Infrared lamps on a robot's deck light up obstacles, and a receiver beside each lamp looks for the reflection. Light that leaves the lamp sideways would blind that receiver. This part holds one lamp and shades it.

- Lamp: 5 mm LED, 8.6 mm long over all, with a flange 5.8 mm across and 1 mm thick at its back. It gives off 0.03 W.
- The beam runs level, 11 mm above the deck.
- The lamp goes in from behind, where its two wires leave.
- The receiver's pad begins 9.5 mm to one side of the beam's axis.
- The part stands on flat plywood and carries no load but its wires.
- Indoor use; three are needed a year.

Stray light is the only real load here. The hood is printed in black PETG and filled solid, so that no light passes through gaps in the infill. The filament must be coloured with carbon black, since some black dyes let infrared through. If its maker doesn't say, try a 0.6 mm scrap between a lamp and a receiver first.

It is a 10 mm round post, 16 mm high, with flats cut at front and back. The rear flat is the seat for the lamp's flange, and the base gives a flat face for glue. At 5 mm from the axis, the post stays 4.5 mm clear of the receiver's pad.

A 5.2 mm hole crosses it 11 mm up. The post is 7.3 mm deep from flat to flat, so it covers the lamp's body from the flange to 0.3 mm short of the tip. That last bit of dome is open to the side, and its effect is to be tested. The lamp's flange, 1 mm thick, stands behind the rear flat, where the post neither shades it nor keeps the lamp from being pulled out backwards. Once the lamp is in, the flange is therefore coated round its rim and back, 0.6 mm thick, with an insulating epoxy coloured with carbon black. This shades it and holds the lamp against the pull of its wires. The rear flat reaches 0.67 mm past the flange at either side, so the coat has room. If the epoxy's maker doesn't name the pigment, try a 0.6 mm scrap of it in the same way as the filament. Epoxy, filament and solid fill have no shape in the model, so a comment there calls for them.

The side walls are 2.4 mm thick at the middle and thin to about 0.65 mm at the front edge. The hood prints standing, and its small cross hole needs no support.

CAD program (OpenSCAD, mm):

```openscad
// Lamp hood. Keeps an infrared lamp's side light from its receiver; the beam leaves along +x.

$fn = 96;

HOOD_D = 10;
HOOD_H = 16;
HOOD_BACK = -3.5;
HOOD_FRONT = 3.8;
HOOD_LAMP_Z = 11;
HOOD_LAMP_D = 5.2;
HOOD_CHAMFER = 0.6;

// A round post with a chamfered top edge.
module post(r, h, c) {
    rotate_extrude()
        polygon([[0, 0], [r, 0], [r, h - c], [r - c, h], [0, h]]);
}

// A slab between two x, with both top edges chamfered.
module slab(x, width, h, c) {
    rotate([90, 0, 0])
        linear_extrude(height = width, center = true)
            polygon([
                [x[0], 0], [x[1], 0], [x[1], h - c],
                [x[1] - c, h], [x[0] + c, h], [x[0], h - c]
            ]);
}

// Printed solid, in PETG coloured with carbon black. Once the lamp is in, its flange is coated round rim and back
// with insulating epoxy, also coloured with carbon black, 0.6 mm thick.
module hood() {
    difference() {
        intersection() {
            post(HOOD_D / 2, HOOD_H, HOOD_CHAMFER);
            slab([HOOD_BACK, HOOD_FRONT], 2 * HOOD_D, HOOD_H, HOOD_CHAMFER);
        }
        translate([0, 0, HOOD_LAMP_Z])
            rotate([0, 90, 0])
                cylinder(d = HOOD_LAMP_D, h = 2 * HOOD_D, center = true);
    }
}

hood();
```
